We need the pin that actually touches the work in a machine-tending gripper. Two hang from each finger plate, and the setter moves them by hand from hole to hole.

The plate is 12 thick with M8 through threads, whose centres lie at least 7 from its edges. The hole layout assumes that the work touches 5 mm from the pin's axis. At the control's lower limit, the plate's underside is 45 above the stock table, and the pin should reach as near to the table as it safely can.

Each pin presses with 225 N on a flat-sided part, and with up to 275 N on an 18 mm round held between pins 16 apart, perhaps close to its tip. If air fails, 240 N in all must still hold a 4.5 kg part, oily or not. Parts may stand slightly aside as the pins come down. Yearly need: 1,600.

Bending is the main problem. With 275 N acting 40 below the plate, a bare M8 stud would see about 460 MPa at its 6.3 thread relief. A hexagon collar, 12 across flats and 8 high, seats on the plate and takes that moment off the stud. It also takes the spanner, and its corners stay within 7 of the axis. Below it the 10 mm shank sees 8.8 N m / 98 mm³ = 90 MPa.

The pin hangs 43, leaving 2 over the table. The last 3 taper to 6 in diameter, to find a part that stands aside. Eight grooves near the tip form serrations that bite. The air-off case needs a friction of at least 44.1 N / 240 N = 0.184, which must be proved on oily parts.

42CrMo4 hexagon bar is turned in two chuckings. The tip is hardened against wear, and the pin is blackened.

The part in build123d (millimetres):

```python
"""Finger pin. A hexagon collar takes the bending off the stud; the tapered tip finds a part that lies aside."""

from build123d import *

PIN_D, PIN_LENGTH, PIN_THREAD, PIN_STUD, PIN_HEX, PIN_HEX_H, PIN_TIP_D, PIN_TAPER = 10, 43, 8, 10, 12, 8, 6, 3
PIN_GROOVES, PIN_GROOVE_W, PIN_GROOVE_D, PIN_RELIEF_D, PIN_CHAMFER = range(4, 20, 2), 2, 9, 6.3, 0.8
Z = Vector(0, 0, 1)


def outline(points, r=0):
    with BuildSketch() as sketch:
        Polygon(*points, align=None)
        if r:
            fillet(sketch.vertices(), r)
    return sketch.sketch


def hexagon(across, z0, z1, mode=Mode.ADD):
    with BuildSketch(Plane.XY.offset(z0), mode=Mode.PRIVATE) as sketch:
        RegularPolygon(across / 2, 6, major_radius=False)
    extrude(sketch.sketch, z1 - z0, Z, mode=mode)


def turned(points):
    """A round body from its half section (radius, z)."""
    revolve(Plane.XZ * outline(points), Axis.Z)


stud, r = PIN_THREAD / 2, PIN_D / 2
with BuildPart() as part:
    turned([(0, -PIN_LENGTH), (PIN_TIP_D / 2, -PIN_LENGTH), (r, PIN_TAPER - PIN_LENGTH), (r, 0), (stud, 0), (stud, PIN_STUD - PIN_CHAMFER),
            (stud - PIN_CHAMFER, PIN_STUD), (0, PIN_STUD)])
    hexagon(PIN_HEX, -PIN_HEX_H, 0)
    # Serrations that bite the part, and the thread's relief
    for d, z in [(PIN_GROOVE_D, z - PIN_LENGTH) for z in PIN_GROOVES] + [(PIN_RELIEF_D, PIN_GROOVE_W / 2)]:
        with Locations((0, 0, z)):
            Torus((d + PIN_GROOVE_W) / 2, PIN_GROOVE_W / 2, mode=Mode.SUBTRACT)

result = part.part
```
